Please design the sleeve that joins a robot's sliding forearm tube to its wrist. It must come apart for service and keep water out at both ends (IP65).

Take the forearm-side mouth as zero; the far end is at 155 mm.
- A tube end of 31.7 mm enters 38 mm deep. O-ring 31.5 × 1.5.
- A slit clamp for 38 mm grips the first 17 mm outside.
- At the far end a spigot of 26.95 mm enters 20 mm deep. O-ring 26.5 × 1.5.
- A slit clamp for 32 mm grips the last 17 mm outside.
- The other half of each clamp grips the entering part itself, at 32 mm, just outside the mouth.
- A coiled lead inside needs 22 mm.
- We test for leaks through an M3 port between the clamps.

Bending is about 35 N m at the mouth and 25 N m at the far end. 25 a year.

Two different joints in one line call for a stepped sleeve, so I turn it from thick 6061 tube and bore it from both ends.

The outside is 38 mm for the first clamp and 32 mm from 94 mm on, for the second. A 41 mm band stands between 72 and 84 mm. Inside, 31.75 mm runs 38 mm deep and gives the entering tube a floor. Then 26 mm passes the lead, and the last 22 mm open to 27 for the spigot.

Each O-ring lies in a 2 mm groove centred 5 mm inside its mouth, which squeezes the cord by 23 %. The far groove leaves the thinnest wall, 1.4 mm. Even if that section took all 25 N m, its 971 mm³ would see 26 MPa.

The M3 port is at 89 mm, where the wall is still 6 mm thick and gives the screw a full thread.

The part in CadQuery (millimetres):

```python
"""Wrist tube."""

import cadquery as cq

LEAD_IN = 0.4
RUN = 0.05  # play of running and clamped fits, on the diameter
TRUED = 0.3  # turned off a drawn tube's diameter where it enters a bore
RING_ROOM = 2.3
RING_GROOVE, RING_INSET = 2, 5  # a groove's width, and its place inside the mouth of a socket
INNER_TUBE_SPAN = (90, 436)
WRIST_TUBE_SPAN = (398, 553)
FOREARM_BORES = (38, 32)
WRIST_PORT_AT = 487


def socket_groove(mouth, into, spigot):
    """For the O-ring round a spigot of that diameter."""
    middle = mouth + into * RING_INSET
    return (
        cq.Workplane("XY", origin=(0, 0, middle - RING_GROOVE / 2))
        .circle((spigot + RING_ROOM) / 2)
        .extrude(RING_GROOVE)
    )


start, end = WRIST_TUBE_SPAN
length = end - start
socket_radius = (32 - TRUED + RUN) / 2
socket_depth = INNER_TUBE_SPAN[1] - start

tube = (
    cq.Workplane("XZ")
    .polyline([
        (19, 0), (19, 72), (20.5, 72), (20.5, 84), (19, 84), (19, 94), (16, 94), (16, length),
        (13.5, length), (13.5, length - 22), (13, length - 22), (13, socket_depth),
        (socket_radius, socket_depth), (socket_radius, 0),
    ])
    .close()
    .revolve(360, (0, 0), (0, 1))
)

# Proud corners are chamfered: both mouths, the collar, the shoulder and the seat of the inner tube
tube = tube.faces("<Z or >Z").edges().chamfer(LEAD_IN)
proud = [(20.5, 72), (20.5, 84), (19, 94), (13, socket_depth)]
tube = (
    tube.edges("%CIRCLE")
    .filter(lambda e: (round(e.radius(), 3), round(e.Center().z, 3)) in proud)
    .chamfer(LEAD_IN)
)

tube = tube.cut(socket_groove(0, 1, FOREARM_BORES[1] - TRUED))
tube = tube.cut(socket_groove(length, -1, 27 - RUN))

# port for the leak test
port = (
    cq.Workplane("YZ", origin=(FOREARM_BORES[0] / 2, 0, WRIST_PORT_AT - start))
    .circle(3 / 2)
    .extrude(-8)
)

result = tube.cut(port)
```
